A pushrod under the wing moves each of a drone's ailerons, and needs a lever to pull on. Two per aircraft make 200 a year.

Measure from the aileron's hinge axis. The pushrod's 1.5 mm pin must stand 19.5 mm straight below the axis; its fork takes a plate up to 2.3 mm thick, and is 6.5 mm deep from the pin. The aileron has a slot for the lever, 2.2 mm wide, from 3.9 to 11.1 mm aft of the axis. It goes through both skins. Round it, a flat seat lies 6.5 mm below the axis and runs from 2.5 to 15 mm aft. The upper skin is 4.8 mm above the axis at the slot's front and 3.3 mm at its rear.

The servo can stall in either direction, with 27 N on the pin at neutral. At one end of the travel it is 35 N, 29° off square to the lever. The aileron turns ±20°, and play at the pin shows up directly as flutter.

At the end of travel, 35 N × (13 cos 29° + 7.5 sin 29°) mm puts 0.53 N m on the root. A plate of sintered PA12, 2 mm thick, fits fork and slot. If its 7 mm tongue took all of this, the stress would be 530 / 16.3 = 33 MPa, against some 45 MPa that the nylon bears. The foot, 12.5 mm long on the seat, takes part of it.

The plate is printed lying flat, so that the load runs along the layers. Its tongue passes through both skins and ends 6.8 mm above the axis, standing 2 to 3.5 mm out on top, where the glue can be seen and both skins hold it. Its end is chamfered by 0.4 mm to find the slot.

From the foot the plate narrows to a 5 mm eye. The pin's hole is drilled to 1.55 mm after printing, which leaves 0.05 mm of play; a printed hole would be looser.

The model, in CadQuery:

```python
"""Aileron horn. The origin lies on the hinge axis; x runs aft and y down, toward the pin."""

import cadquery as cq

LEAD_IN = 0.4
PIN_BORE = 1.55
HORN_R = 19.5
LINK_T = 2
HORN_SEAT, HORN_FOOT, HORN_TONGUE = 6.5, (2.5, 15), (4, 11)
AILERON_TONGUE = -6.8
tongue = AILERON_TONGUE

plate = (
    cq.Workplane("XY")
    .polyline([
        (HORN_FOOT[0], HORN_SEAT),
        (HORN_TONGUE[0], HORN_SEAT),
        (HORN_TONGUE[0], tongue),
        (HORN_TONGUE[1], tongue),
        (HORN_TONGUE[1], HORN_SEAT),
        (HORN_FOOT[1], HORN_SEAT),
        (HORN_FOOT[1], HORN_SEAT + 1),
        (1.5, HORN_R + 1.5),
        (-2, HORN_R - 1),
    ])
    .close()
    .extrude(LINK_T / 2, both=True)
    .moveTo(0, HORN_R)
    .circle(2.5)
    .extrude(LINK_T / 2, both=True)
    .moveTo(0, HORN_R)
    .circle(PIN_BORE / 2)
    .extrude(LINK_T, both=True, combine="cut")
)

result = plate.faces("<Y").edges().chamfer(LEAD_IN)
```
